One small axle, please, for the roller of a robot's caster.

The roller sits between two legs of 1 mm plated steel. Measured from the roller's middle, the legs' outer faces are at ±8.3 mm and their holes are 4.1 mm. The roller is plastic, 14.2 mm long over its hub, with a bore of 4.2 mm at its narrowest, and turns at up to 250 rpm in normal use. It carries 8 N at most.

The axle must stay in the legs for the life of the toy without squeezing them onto the roller, and a pupil must not be able to take it out. It is fitted after the fork has been pressed and plated, from one side. Use is indoors and dry. We need 40,000 a year.

A permanent axle fitted from one side is a rivet: a solid head on one leg, and an end that is formed over on the other. It is cold headed from C10C wire and zinc plated.

Striking a solid 4 mm end over would take a heavy blow, which could push the legs in on the roller. I make the last stretch hollow, 2.8 mm across, so that only a 0.6 mm wall has to be rolled outward. The hollow stops level with the leg's inner face, so the shank is solid wherever the roller runs.

The shank is 4 mm, with 0.2 mm of play in the roller. Both heads finish at 6.8 mm across and 1.4 mm high, well over the 4.1 mm holes. With 8 N in the middle between the legs, the bending stress is 8 x 15.6 / 4 / 6.3 = 5 MPa, so strength doesn't decide the diameter.

The part in FreeCAD (millimetres):

```python
"""Roller axle. As set: a solid head on one leg, the hollow end rolled over on the other."""

import math

import FreeCAD as App
import Part
from FreeCAD import Vector

FORK_HALF = 8.3
AXLE_D, AXLE_HEAD_D, AXLE_HEAD, AXLE_HOLLOW_D, AXLE_HOLLOW_DEPTH = 4, 6.8, 1.4, 2.8, 2


def turned(points, radii):
    """A section for revolving about z, through (r, z) points, with a radius for each corner."""
    corners = [Vector(x, 0, z) for x, z in points]
    edges = []
    first = last = corners[0]
    for i, (corner, radius) in enumerate(zip(corners, radii)):
        start = end = corner
        if radius:
            back = (corners[i - 1] - corner).normalize()
            ahead = (corners[(i + 1) % len(corners)] - corner).normalize()
            half = back.getAngle(ahead) / 2
            setback = radius / math.tan(half)
            start, end = corner + back * setback, corner + ahead * setback
            middle = corner + (back + ahead).normalize() * (radius / math.sin(half) - radius)
        if i:
            edges.append(Part.LineSegment(last, start).toShape())
        else:
            first = start
        if radius:
            edges.append(Part.Arc(start, middle, end).toShape())
        last = end
    edges.append(Part.LineSegment(last, first).toShape())
    return Part.Face(Part.Wire(edges))


r, head, tip, floor = AXLE_D / 2, AXLE_HEAD_D / 2, FORK_HALF + AXLE_HEAD, FORK_HALF - AXLE_HOLLOW_DEPTH / 2
axle = turned([(0, -tip), (head, -tip), (head, -FORK_HALF), (r, -FORK_HALF), (r, FORK_HALF), (head, FORK_HALF), (head, tip),
               (AXLE_HOLLOW_D / 2 + 0.4, tip), (AXLE_HOLLOW_D / 2, floor), (0, floor)],
              [0, 1.1, 0, 0, 0, 0.4, 0.8, 0.7, 0.5, 0]).revolve(Vector(0, 0, 0), Vector(0, 0, 1), 360)

result = axle
Part.show(result)
```
